Behind the lower body of a pool cleaner, the root of two soft skirts lies bare. We need a cover that holds it down and sheds leaves.

Heights are from the floor, x from the middle, y forward. The skirts' top is at 17.5. Only in the middle the side skirt has a bay, from y −41 back and about 36 mm wide at y −55. The rear skirt lies open there, with its top at 15, and from y −57.5 back it carries a rib that rises to 23. The lower body's rear wall stands at y −14 and leans forward by 1 degree. It is straight to x ±70, where corners of 16 mm radius begin. Above is a round hub that turns 25 degrees each way: axis at height 65, radius 30 at y 0 and about 28.9 at y −14. The side skirt leaves room to x ±81 and back to y −58.

Two 4.2 mm screws come up through the skirts at x ±26, y −26. They run in 14 mm posts that end flush with the skirts' top, and reach height 28. The skirts tug at the cover when they bend up at a wall.

The space inside must fill with water and let its air out, or the head will float. Chlorine, full sun, 40,000 a year.

A low shell, open toward the lower body, does the job. I mould it in ASA for the sun, with no slides. The walls are 2.5 mm at the top and the sides, but the slope thickens to about 3.7 near both ends. That about doubles the cooling time, so the room under the slope should follow its outside at 2.5 before the mould is cut.

It is 160 mm wide at the skirt and reaches back 43 mm in a flat arc. From there it slopes up to 16.5 mm, so leaves slide over it. Its top is then at height 34, more than 2 mm below the turning hub. The open front edge leans by the same 1 degree as the wall that it faces, so the two meet over the full height as far as x ±70. Beyond that the lower body's corners curve away, and a gap opens to about 3.5 mm at the skirt. It lets water in.

Two bosses of 8.6 mm stand on the posts right above the screws. They take the last 10.5 mm of each screw, and so hold the shell's edge down on the skirts on both sides of the bay. Across the bay the edge stands 2.5 mm above the rear skirt, which can lift by that much before the shell stops it. Water comes in there too.

The highest place is at the front edge under the hub, so that is where air would stay. Two notches there, 6 mm wide and 2 mm deep, let it out.

CAD program (CadQuery, mm):

```python
"""Shield."""

import math
import cadquery as cq

WALL = 2.5
DRAFT, PIN_DRAFT = 1, 0.6
SLOPE = math.tan(math.radians(DRAFT))
FOOT_Z = 12.5
SKIRT = 2.5
DECK_Z = FOOT_Z + 2 * SKIRT
SHIELD_POSTS = [(x, -26) for x in (-26, 26)]
BIG_PILOT = 3.5
BIG_BOSS = 8.6
SHIELD_Y = -14
SHIELD_ROWS = [(0, 80, 43), (6, 79.5, 37), (11.5, 79, 25), (16.5, 78, 7)]  # height, half width, depth
SHIELD_VENT = (4, 10, 2)


def peg(d, length, at, taper):
    """A round pin from a point; taper is its draft, in degrees."""
    end = d / 2 - length * math.tan(math.radians(taper))
    return cq.Workplane(obj=cq.Solid.makeCone(d / 2, end, length, cq.Vector(*at)))


def shield_form(depth):
    """The shield's outside, or the room under it."""
    wires = []
    for z, half, reach in SHIELD_ROWS:
        z, half, reach = (
            DECK_Z + z - depth * (0.2 + 0.8 * z / SHIELD_ROWS[-1][0]),
            half - depth,
            reach - depth * (1.2 if reach > 10 else 0.6),
        )
        front, back = SHIELD_Y - 4 + depth, SHIELD_Y + 5 + depth
        wires.append(
            cq.Workplane("XY", origin=(0, 0, z))
            .moveTo(half, front)
            .threePointArc((0, SHIELD_Y - reach), (-half, front))
            .lineTo(-half, back)
            .lineTo(half, back)
            .close()
            .val()
        )
    return cq.Workplane(obj=cq.Solid.makeLoft(wires))


room = shield_form(WALL)
back_cut = (
    cq.Workplane("YZ")
    .polyline([(SHIELD_Y, DECK_Z), (SHIELD_Y + 25 * SLOPE, DECK_Z + 25), (0, DECK_Z + 25), (0, DECK_Z)])
    .close()
    .extrude(300, both=True)
)
shield = shield_form(0).cut(room).cut(back_cut)

# screw bosses
boss_room = shield_form(WALL / 2)
for x, y in SHIELD_POSTS:
    shield = shield.union(peg(BIG_BOSS, 20, (x, y, DECK_Z), -DRAFT).intersect(boss_room))
for x, y in SHIELD_POSTS:
    shield = shield.cut(peg(BIG_PILOT, 20, (x, y, DECK_Z), PIN_DRAFT).intersect(room))

# air vents under the hub
inner, outer, deep = SHIELD_VENT
vents = (
    cq.Workplane("XY", origin=(0, 0, DECK_Z + 8))
    .pushPoints([(side * (inner + outer) / 2, (SHIELD_Y - deep) / 2) for side in (1, -1)])
    .rect(outer - inner, deep - SHIELD_Y)
    .extrude(17)
)
result = shield.cut(vents)
```
